The stop button on a charging connector works a switch inside the handle. One part between them keeps rain out, passes on the press and brings the button back.

- Datum: face of the switch's circuit board; heights toward the thumb.
- Button outline: 23 mm wide, narrowing to 20.3 mm over a length of 19 mm, corners 4 mm.
- The handle's rim faces the board at 0.8 mm height, from 1.6 to 3.2 mm outside that outline.
- At rest the button's roof is at 7.6 mm and the end of its skirt at 2.2 mm. The skirt is 1.5 mm thick, just inside the outline. Around it a flange reaches 1.2 mm outside the outline and stops the button against the handle at rest; the flange's underside is then at 4 mm.
- Travel: 1.2 mm, then a stop.
- Switch: in the middle, within a 12 mm circle, worked by a face that moves from about 5.1 to 4 mm.
- Press: under 10 N.
- Screw posts, 4.8 mm across, stand 16.5 mm from the middle at both ends.
- IP54; 20,000 a year.

Sealing, pressing and returning all need something elastic, so I mould one piece in liquid silicone.

A brim 1 mm thick lies on the board and reaches 3.2 mm past the button's outline. The handle's rim squeezes it to 0.8 mm, or 20%, which closes the opening. The same brim ends the stroke: the skirt starts at 2.2 mm and lands on it after 1.2 mm. A low ridge on the brim fits just inside the rim and keeps the seal centred.

In the middle stands a dome, 12 mm across inside to clear the switch. Its sloping web is about 0.8 mm thick and gives way under the thumb, while the solid 7 mm plug on top carries the press to the switch.

The plug's top is moulded at 7.8 mm, and the button's roof sits at 7.6 mm. That 0.2 mm keeps the button pushed outward at rest, without a spring. The web sets the thumb force, which has to be tested against the 10 N limit.

The model, in FreeCAD:

```python
"""Button seal. A brim that seals, and a dome that presses the switch and returns the button"""

import math
import FreeCAD as App
import Part
from FreeCAD import Vector

BUTTON_W = 23
BUTTON_L = 19
BRIM = 1
BUTTON_TOP = 9.4


def turned(*points):
    pts = [Vector(x, 0, z) for x, z in points]
    face = Part.Face(Part.makePolygon(pts + pts[:1]))
    return face.revolve(Vector(0, 0, 0), Vector(0, 0, 1), 360)


def button_outline(more, height):
    """The button's rounded trapezoid, grown by more all round and extruded up from z = 0."""
    side = math.radians(86)
    y = BUTTON_L / 2 + more
    wide = BUTTON_W / 2 + more / math.sin(side) + more / math.tan(side)
    narrow = wide - 2 * y / math.tan(side)
    pts = [Vector(-narrow, -y, 0), Vector(narrow, -y, 0), Vector(wide, y, 0), Vector(-wide, y, 0)]
    block = Part.Face(Part.makePolygon(pts + pts[:1])).extrude(Vector(0, 0, height))
    corners = [e for e in block.Edges if e.BoundBox.ZLength > height / 2]
    return block.makeFillet(4 + more, corners)


top = BUTTON_TOP - 1.6
brim = button_outline(3.2, BRIM)
lip = button_outline(1.4, BRIM + 1.5).cut(button_outline(0.5, BRIM + 1.5))
p = brim.fuse(lip).removeSplitter()
p = p.cut(Part.makeCylinder(12 / 2, BRIM))
dome = turned((0, top), (3.5, top), (3.5, 6.4), (6.8, 4.1), (6.8, 0), (6, 0), (6, 3.7), (3.2, 5.65), (2.9, 5.35), (0, 5.35))

result = p.fuse(dome).removeSplitter()
Part.show(result)
```
